A beach cleaner's sifter is hinged to the back of its carrier by two arms. Each arm turns on a 25 mm pin between two lugs, and you're designing the lug.

Take the stern plate's rear face and its lower edge as datum. The plate is 381 mm high. The pin's axis lies 66 mm behind it and 200 mm up. The pin's 56 mm head is held by two M6 screws, level with the axis and 21.5 mm to either side. The same lug takes a 2 t shackle for lashing and slinging, in a 26 mm hole 34 mm behind the plate and 351 mm up.

When the share catches at one corner, each lug takes 4 kN to the rear. Slinging puts up to 4 kN on the shackle hole. Salt spray and wet sand reach everything here. Quantity: 480 a year.

Both holes sit close behind a tall plate, so the simplest strong shape is one flat web that runs down the plate's whole 381 mm height and wraps round the two eyes. The long weld spreads the pin's load over the stern instead of pulling at one spot.

I take 8 mm S355, cut by laser. At the pin, 4 kN on 25 x 8 mm is 20 N/mm², so strength isn't critical. The eye's radius of 36 mm is set by the M6 screws: it leaves 11.5 mm of metal outside their holes. The shackle eye has 30 mm radius, which leaves 17 mm round its hole.

The pin's hole is reamed to 25 mm in line with its partner, since two lugs share one pin. The screw holes are tapped in the lug. It is painted after welding, with the threads and the pin's seat masked.

The model, in CadQuery:

```python
"""Hitch lug.

y runs forward and z up from the machine's origin on the ground: the stern plate's rear face is at y = 1315, its lower edge at z = 130.
"""

import math
import cadquery as cq

SIDES = (-1, 1)
DECK_T = 4
STERN_Y = 1315
BELLY_Z = 130
DECK_Z = 515
HULL_TOP = DECK_Z - DECK_T
SHACKLE_D = 26
SHACKLE_R = 30
STERN_EYE = (STERN_Y - 34, 481)
LEAN = 3  # degrees nose down at work
PIN_D = 25
PIN_SCREW_R = 21.5
LIFT = (1230, 395)
LUG_T = 8


def on_ground(y, z):
    """A point of the sifter's side view, in the carrier's."""
    a = math.radians(LEAN)
    return y * math.cos(a) + z * math.sin(a), z * math.cos(a) - y * math.sin(a)


def on_circle(u, v, r, angle):
    return u + r * math.cos(angle), v + r * math.sin(angle)


def hull(circles):
    """The outline of a taut line round circles (u, v, radius), anticlockwise; radius 0 is a corner."""
    runs = []
    for (u, v, r), (p, q, s) in zip(circles, circles[1:] + circles[:1]):
        angle = math.atan2(q - v, p - u) - math.acos((r - s) / math.hypot(p - u, q - v))
        runs.append((on_circle(u, v, r, angle), on_circle(p, q, s, angle), (p, q, s), angle))
    outline = cq.Workplane("YZ").moveTo(*runs[0][0])
    for (_, b, circle, angle), following in zip(runs, runs[1:] + runs[:1]):
        outline = outline.lineTo(*b)
        if circle[2]:
            middle = angle + (following[3] - angle) % math.tau / 2
            outline = outline.threePointArc(on_circle(*circle, middle), following[0])
    return outline.close()


def pin_screws(at):
    return [(at[0] + s * PIN_SCREW_R, at[1]) for s in SIDES]


eye = on_ground(*LIFT)
result = (
    hull([(*eye, 36), (STERN_Y - 10, BELLY_Z, 0), (STERN_Y, BELLY_Z, 0), (STERN_Y, HULL_TOP, 0), (*STERN_EYE, SHACKLE_R)])
    .pushPoints([eye]).circle(PIN_D / 2)
    .pushPoints(pin_screws(eye)).circle(6 / 2)
    .pushPoints([STERN_EYE]).circle(SHACKLE_D / 2)
    .extrude(LUG_T)
)
```
